A robot's wheel axle turns in a 20 x 42 x 12 ball bearing at the hull's side plate, and this piece holds that bearing and the lip seal outside it. Measured outward from the inner face of the plate, the bearing lies from 4 to 16 mm and must be held endways both ways, and the 47 mm seal lies from 20 to 27 mm. The plate is 12 mm thick, bored 58 mm, with four holes for M5 screws on a 71 mm circle, and it is slid on from outside after the axle is in place. On the inner side a 25 mm spacer turns with the axle, a chain runs beyond -34 mm, and a guard's collar, bored 85 mm, reaches to -5 mm and should lap over this piece. A bump puts 1.6 kN on the bearing and a turn pushes it endways with 120 N, in mud and water. The yearly need is 160.

Since the plate arrives last and from outside, the flange has to sit on its inner face. It is 84 mm across, which leaves 0.5 mm all round inside the guard's collar, and 8 mm thick, so the four M5 screws get 8 mm of thread.

The spigot is 57.96 mm for the 58 mm bore and 28 mm long. It passes through the plate and carries the seal outside it. The bearing goes in from the outer end against a shoulder with a 36 mm bore, which clears the turning spacer, and a circlip in a 44.5 mm groove holds it there. The wall outside the groove is still 6.7 mm.

I turn it from 6061-T6. Spigot, bearing seat, groove and seal seat come from one chucking, so the seal runs true to the bearing. The bump gives only 1600 / (42 × 12) = 3 MPa on the seat, so aluminium is enough. It is anodised, with the seats masked.

CAD program (FreeCAD, mm):

```python
"""Outer housing."""

import math

import FreeCAD as App
import Part
from FreeCAD import Vector

SIDE_IN = 168
BEARING_D = 42
BEARING_W = 12
OUTER_BEARING_X = 172
BORE_GROOVE_D, BORE_GROOVE_W = 44.5, 1.85  # DIN 472
SEAL_D = 47
SEAL_X = 188
OUTER_FLANGE_D, OUTER_FLANGE_T, OUTER_SPIGOT_D, OUTER_L, OUTER_PCD = 84, 8, 58, 28, 71
SPIGOT_PLAY = 0.04
LEAD_IN = 0.5


def polar(radius, angle):
    return Vector(radius * math.cos(math.radians(angle)), radius * math.sin(math.radians(angle)), 0)


def bolt_circle(pcd, start=45):
    return [polar(pcd / 2, start + 90 * k) for k in range(4)]


def chamfered(section):
    """A turned section's corners (diameter, z, chamfer) as plain points (diameter, z)."""
    points = []
    for k, (d, z, *edge) in enumerate(section):
        if not edge:
            points.append((d, z))
            continue
        for other in (section[k - 1], section[(k + 1) % len(section)]):
            way = Vector((other[0] - d) / 2, other[1] - z, 0).normalize() * edge[0]
            points.append((round(d + 2 * way.x, 4), round(z + way.y, 4)))
    return points


def turned(section):
    points = [Vector(d / 2, 0, z) for d, z in chamfered(section)]
    face = Part.Face(Part.makePolygon(points + points[:1]))
    return face.revolve(Vector(0, 0, 0), Vector(0, 0, 1), 360)


def ring(bore, outside, z0, z1):
    return turned([(bore, z0), (outside, z0), (outside, z1), (bore, z1)])


OUTER_SEAT = OUTER_BEARING_X - SIDE_IN


def outer_housing_section():
    """z = 0 bears on the side plate's inner face."""
    spigot, seal = OUTER_SPIGOT_D - SPIGOT_PLAY, SEAL_X - SIDE_IN
    return [(36, -OUTER_FLANGE_T, LEAD_IN), (OUTER_FLANGE_D, -OUTER_FLANGE_T, LEAD_IN), (OUTER_FLANGE_D, 0, LEAD_IN), (spigot, 0), (spigot, OUTER_L, 1),
            (SEAL_D, OUTER_L, 0.8), (SEAL_D, seal), (BEARING_D, seal, LEAD_IN), (BEARING_D, OUTER_SEAT), (36, OUTER_SEAT, LEAD_IN)]


housing = turned(outer_housing_section())
housing = housing.cut(ring(BEARING_D - 1, BORE_GROOVE_D, OUTER_SEAT + BEARING_W, OUTER_SEAT + BEARING_W + BORE_GROOVE_W))
for p in bolt_circle(OUTER_PCD):
    housing = housing.cut(Part.makeCylinder(5 / 2, OUTER_FLANGE_T + 2, p - Vector(0, 0, OUTER_FLANGE_T + 1)))

result = housing
Part.show(result)
```
